The front bays of a combat robot need a cover on each outer side. It must keep out rams and debris, and let the crew see the machinery. The same part should serve left and right, so two are made a year.

Measured in mm from the bay's lower front corner, back and up:

- M6 threads in the steel frame: (12, 72), (12, 158), (207.5, 288), (60, 12.5) and (190, 12.5).
- A lid lies on top. Its underside starts 200 up at the front and rises rearward at 26°.
- Other covers stand across the front, with their back face at 0, and across the back, with their front face at 234.
- The screws have flanged heads 13.6 across.
- The robot moves between cold vans and hot arena lights.
- A damaged cover must be changed from outside with a hex key.

It has to be clear and take blows without shattering, which points to polycarbonate. At 6 mm thick the panel weighs about 0.43 kg.

The outline is a plain four-sided shape: 200 mm high in front, rising at 26° to 314 mm, and 233.5 mm long. That closes the bay up to the lid and leaves 0.5 mm to the cover behind. It has no notches where a crack could start. It is routed from flat sheet, holes and edge together, and turns over to fit the other side.

Polycarbonate grows far more with heat than the steel behind it. Over the 310 mm between the furthest screws, 30 °C makes a difference of about half a millimetre. The holes are therefore 8 mm for M6 screws, which leaves 1 mm all round, and the flanged heads still cover them.

Five screws hold it, all reached from outside.

The part in OpenSCAD (millimetres):

```openscad
// Side panel, drawn flat: x runs back from the bay's front and y up from the floor, so the bay's lower front corner lies at (0, 72).

$fn = 96;

TUBE = 25;
GAUGE = 12;  // heel of an angle to its line of holes, clear of the root radius
PANEL = 6;
PANEL_HOLE = 8;
BASE_Z = 72;  // floor to the underside of the base tubes
RAIL_Z = BASE_Z + TUBE / 2;
BOX_Y = 240;
LID_Z = 272;
LID_SLOPE = 26;
SIDE_SCREW_Z = [144, 230];  // staggered, so that the screws in a post's two legs pass each other
SIDE_SCREW_Y = [60, 190];
SIDE_SCREW_RAFTER = 225;

// A point of the lids' frame, in the panel's coordinates; y runs up the slope under the lids.
function spot(y, z) = [
    y * cos(LID_SLOPE) - z * sin(LID_SLOPE),
    LID_Z + y * sin(LID_SLOPE) + z * cos(LID_SLOPE)
];

function lid_height(y) = LID_Z + y * tan(LID_SLOPE);

SIDE_PANEL_SCREWS = concat(
    [for (z = SIDE_SCREW_Z) [GAUGE, z]],
    [spot(SIDE_SCREW_RAFTER, -GAUGE)]
);
SIDE_BASE_SCREWS = [for (y = SIDE_SCREW_Y) [y, RAIL_Z]];

// Round holes, to be cut from a flat shape.
module holes(d, points) {
    for (p = points)
        translate(p) circle(d = d);
}

// A polycarbonate panel, its thickness to both sides of its plane.
module pane(screws) {
    linear_extrude(height = PANEL, center = true)
        difference() {
            children();
            holes(PANEL_HOLE, screws);
        }
}

back = BOX_Y - PANEL - 0.5;

pane(concat(SIDE_PANEL_SCREWS, SIDE_BASE_SCREWS))
    polygon([[0, BASE_Z], [back, BASE_Z], [back, lid_height(back)], [0, LID_Z]]);
```
